Insulation is needed between hand-laid copper coils and the iron slots of a stator. The motor runs from a 300 V bus, and the winding may reach 140 °C.

Measured from the motor's axis, each slot runs from a radius of 39.2 to 58.5 mm. It widens from 4.5 to 9.6 mm, and its floor has 1 mm corners. The stack is 106 mm long with sharp stamped edges. The coil's heads begin to turn 3 mm beyond each end. A separate wedge closes the mouth afterwards and lies inside your piece. Space is tight: every tenth of a millimetre is taken from the copper. Resin fills what is left. Yearly need: 48,000.

The liner is a U that follows both flanks and the floor of the slot and stays open at the mouth, where the wires come in. Its sheet is a laminate of polyester film between aramid papers. The film holds the voltage, and the papers take the scraping of wires and stamped edges. It is class F, good for 155 °C.

I choose 0.3 mm, cut flat by laser and folded hot along the floor's two corners. The legs run up to 39.5 mm from the axis, just short of the slot's shoulders, so the wedge has long flanks to lap.

The length is 111 mm. That leaves 2.5 mm standing out at each end, between the copper and the sharp edge of the stack, and still ends before the coil turns.

CAD program (build123d, mm):

```python
"""Slot liner."""

import math
from build123d import *

SHEET_T, SHEETS = 0.5, 212
STACK_L = SHEET_T * SHEETS
SLOTS = 24
TOOTH_W = 5.8
SLOT_TOP = 39.2
SLOT_FLOOR = 58.5
SLOT_R = 1
SLOT_PITCH = 360 / SLOTS
LINER_T = 0.3
LINER_OUT = 2.5


def tan(degrees):
    return math.tan(math.radians(degrees))


def slot_half(x, inset=0):
    """Half the width of a slot between parallel teeth, x from the axis."""
    return x * tan(SLOT_PITCH / 2) - (TOOTH_W / 2 + inset) / math.cos(math.radians(SLOT_PITCH / 2))


def slot_shape(top, inset=0):
    with BuildSketch() as shape:
        floor = SLOT_FLOOR - inset
        Polygon((top, -slot_half(top, inset)), (floor, -slot_half(floor, inset)), (floor, slot_half(floor, inset)), (top, slot_half(top, inset)), align=None)
        fillet(shape.vertices().group_by(Axis.X)[-1], SLOT_R - inset)
    return shape.sketch


with BuildPart() as liner:
    with BuildSketch():
        add(slot_shape(SLOT_TOP + LINER_T))
        add(slot_shape(SLOT_TOP, LINER_T), mode=Mode.SUBTRACT)
    extrude(amount=STACK_L + 2 * LINER_OUT)

result = liner.part
```
